A machine's screen and keyboard hang on a swinging arm, and this piece fixes the arm's first pivot to the cabinet wall. The pivot's axis is upright, 48 mm in front of the wall. Heights are from the face on which the arm's friction washer lies. M6 threads in the wall are at ±17 mm, 18 and 46 mm up; a cable grommet starts at 70 mm. The arm, 60 mm wide with a round end, turns 2 mm above the face. It swings from 2° past straight ahead, round to the right, to 5° past parallel with the wall. A 20 mm pin, 20.04 mm at its seat, is pressed in from below over 15 mm, with a head 26 x 3 mm, and two 8 mm stop pins stand 21.5 mm to either side of it, on a line turned 27° from the wall. Arm, screen and a leaning hand bring about 60 N m and 150 N. 300 a year.

The pin must stand square under a tilting load, so wall plate and pivot lug are one solid piece. At 300 a year a casting pattern isn't worth its cost; it is milled from a block of 6061 and powder coated.

The lug is 18 mm thick: 15 mm of bore for the pin and a 3 mm recess that hides its head. It is 64 mm wide with a round end, which leaves metal outside the stop pins. The weakest section runs through the bore and both stop pins' holes, where 60 N m on 1540 mm³ gives 39 MPa.

The wall plate rises behind the arm. The arm's end comes to 18 mm from the wall, so the plate is 14 mm thick and the M6 heads are sunk 6.5 mm; the arm's round end then passes with 4 mm to spare. At 5° past parallel the arm's side closes on the plate's edge, 32 mm from the axis: 34 cos 5° - 32 sin 5° - 30 leaves 1.1 mm, which still clears. The plate stands 64 mm above the pivot face, below the grommet, and spreads the four screws over the height. The upper ones take about 400 N each.

The part in build123d (millimetres):

```python
"""Console bracket, placed as in the cabinet: the pivot face is at z = 1048, the wall at y = -700, the pivot's axis at x = 428, y = -748."""

from build123d import *

X, Y, Z = Vector(1, 0, 0), Vector(0, 1, 0), Vector(0, 0, 1)
SIDES = (-1, 1)
CUT = Mode.SUBTRACT
LOW = (Align.CENTER, Align.CENTER, Align.MIN)
CLEAR = {2.5: 2.9, 3: 3.4, 4: 4.5, 5: 5.5, 6: 6.6, 8: 9, 10: 11}
SINK = {2.5: 5, 3: 6.5, 4: 8, 5: 10, 6: 11, 8: 15}
DOWEL_TIGHT = -0.02
LEAD_IN = 0.5
HALF_D = 700
PIVOT_1 = Vector(428, -748, 0)
ARM_ANGLE = -27
ARM_WAY = X.rotate(Axis.Z, ARM_ANGLE)
LUG_Z = (1030, 1048)
HUB_Z = (1112, 1127)
KING_D = 20
KING_SEAT = HUB_Z[1] - HUB_Z[0]
KING_HEAD = (26, 3)
STOP_PIN_D = 8
STOP_PIN_R = 21.5
BRACKET_SCREWS = [(PIVOT_1.X + dx, z) for dx in (-17, 17) for z in (1066, 1094)]


def plane(point, way, across=None):
    return Plane(origin=Vector(point), z_dir=way, x_dir=across or (Y if abs(way.X) > 0.9 else X))


def facing(point, way, across=None):
    return plane(point, way, across).location


def on_y(y, spots):
    return [Vector(x, y, z) for x, z in spots]


def about(middle, size):
    return middle - size / 2, middle + size / 2


def block(xs, ys, zs, mode=Mode.ADD):
    with Locations((min(xs), min(ys), min(zs))):
        Box(*(max(span) - min(span) for span in (xs, ys, zs)), align=(Align.MIN,) * 3, mode=mode)


def boss(points, way, d, length, mode=Mode.ADD):
    with Locations(*[facing(p, way) for p in points]):
        Cylinder(d / 2, length, align=LOW, mode=mode)


def drill(points, face, d, depth):
    """Holes into the face that looks along `face`."""
    boss(points, -face, d, depth, CUT)


def counterbore(points, face, m, sink, depth):
    drill(points, face, CLEAR[m], depth)
    drill(points, face, SINK[m], sink)


def bore(point, face, d, depth):
    """A seat with a lead-in chamfer."""
    drill([point], face, d, depth)
    with Locations(facing(point, -face)):
        Cone(d / 2 + LEAD_IN, d / 2, LEAD_IN, align=LOW, mode=CUT)


def pivot_holder(at, face, depth, pin_way):
    """The side of a pivot that holds the king pin, pressed in from behind, and the stop pins."""
    at = Vector(at)
    if depth > KING_SEAT:
        drill([at - face * depth], -face, KING_HEAD[0] + 1, depth - KING_SEAT)
    bore(at - face * KING_SEAT, -face, KING_D, KING_SEAT)
    drill([at + pin_way * s * STOP_PIN_R for s in SIDES], face, STOP_PIN_D + DOWEL_TIGHT, depth)


x, back = PIVOT_1.X, -HALF_D - 14
with BuildPart() as bracket:
    block(about(x, 64), (back, -HALF_D), (LUG_Z[0], HUB_Z[0]))
    block(about(x, 64), (PIVOT_1.Y, back), LUG_Z)
    boss([PIVOT_1 + Z * LUG_Z[0]], Z, 64, LUG_Z[1] - LUG_Z[0])
    counterbore(on_y(back, BRACKET_SCREWS), -Y, 6, 6.5, 14)
    pivot_holder(PIVOT_1 + Z * LUG_Z[1], Z, LUG_Z[1] - LUG_Z[0], ARM_WAY)

result = bracket.part
```
